Each truck needs two upright ribs, 40 a year, to carry its front end from the bulkhead. Measured from the bulkhead's front face and the floor, a rib stands 217 mm off the centre line between a deck, underside 293 mm up, and floor plates with their tops 95 mm up. The floor runs from 0 to 128 mm and from 331 mm forward. In the gap between, a castor swings under the rib, up to 122 mm high. The drive wheel pushes the deck up with 2.9 kN a side, 221 mm ahead. A pivot pin's end faces the rib 26 mm ahead and 162 mm up; its 28 mm shims and circlip go on through the rib. A scanner bracket needs two M6 fixings, 331 and 381 mm ahead and 227 mm up.

The wheel's push bends the front end upward about the bulkhead, so the rib is a plate on edge, using the full 198 between floor and deck. It is 6 mm S235, laser cut and welded along both edges and to the bulkhead.

The rib is 406 long, enough to pass both bracket fixings and stand on the front floor. Over the open bay its lower edge arches up to 150, which leaves 28 above the swinging castor; the arch has 30 mm corners.

A window 190 x 75 with 30 mm corners lightens the middle and leaves 35 of plate above the arch and 33 under the deck, which stiffens that strip. A 36 mm hole, shifted 4 forward of the pin to keep 12 of plate beside the bulkhead, passes shims and circlip. The two M6 threads are tapped after welding.

The model, in OpenSCAD:

```openscad
// Rib, drawn flat: the bulkhead's front face is at x = -284, ahead is toward -x, and y is the height above the floor.

$fn = 96;

WALL_X = -280;
WALL_T = 4;
WALL_FRONT = WALL_X - WALL_T;
SKIRT_TOP = 95;
CASTOR_BAY = [-615, -412];
RIB_T = 6;
RIB_FRONT = -690;
RIB_ARCH = 150;
DECK_Z = 305;
DECK_T = 12;
ARM_PIN = [-310, 162];
SCANNER_AT = [-640, 326];
SCANNER_Z = 190;
BRACKET_SCREWS = [50, 37];
SIDES = [-1, 1];

// Round holes.
module holes(d, points) {
    for (p = points)
        translate(p) circle(d = d);
}

// An opening with round corners.
module window(x0, x1, y0, y1, r) {
    translate([x0 + r, y0 + r])
        offset(r = r)
            square([x1 - x0 - 2 * r, y1 - y0 - 2 * r]);
}

// The castor bay's arch; its legs run on below the skirt top, so only the upper corners round the rib.
module arch(r = 30) {
    rise = RIB_ARCH - SKIRT_TOP;
    offset(r = r) offset(delta = -r)
        polygon([
            [CASTOR_BAY[0] - 20, SKIRT_TOP - rise],
            [CASTOR_BAY[1] + 20, SKIRT_TOP - rise],
            [CASTOR_BAY[1] - 20, RIB_ARCH],
            [CASTOR_BAY[0] + 20, RIB_ARCH]
        ]);
}

module rib() {
    linear_extrude(RIB_T)
        difference() {
            translate([RIB_FRONT, SKIRT_TOP])
                square([WALL_FRONT - RIB_FRONT, DECK_Z - DECK_T - SKIRT_TOP]);
            arch();
            window(-570, -380, RIB_ARCH + 35, 260, 30);
            holes(36, [[ARM_PIN[0] - 4, ARM_PIN[1]]]);
            holes(6, [for (s = SIDES) [SCANNER_AT[0] + s * BRACKET_SCREWS[0] / 2, SCANNER_Z + BRACKET_SCREWS[1]]]);
        }
}

rib();
```
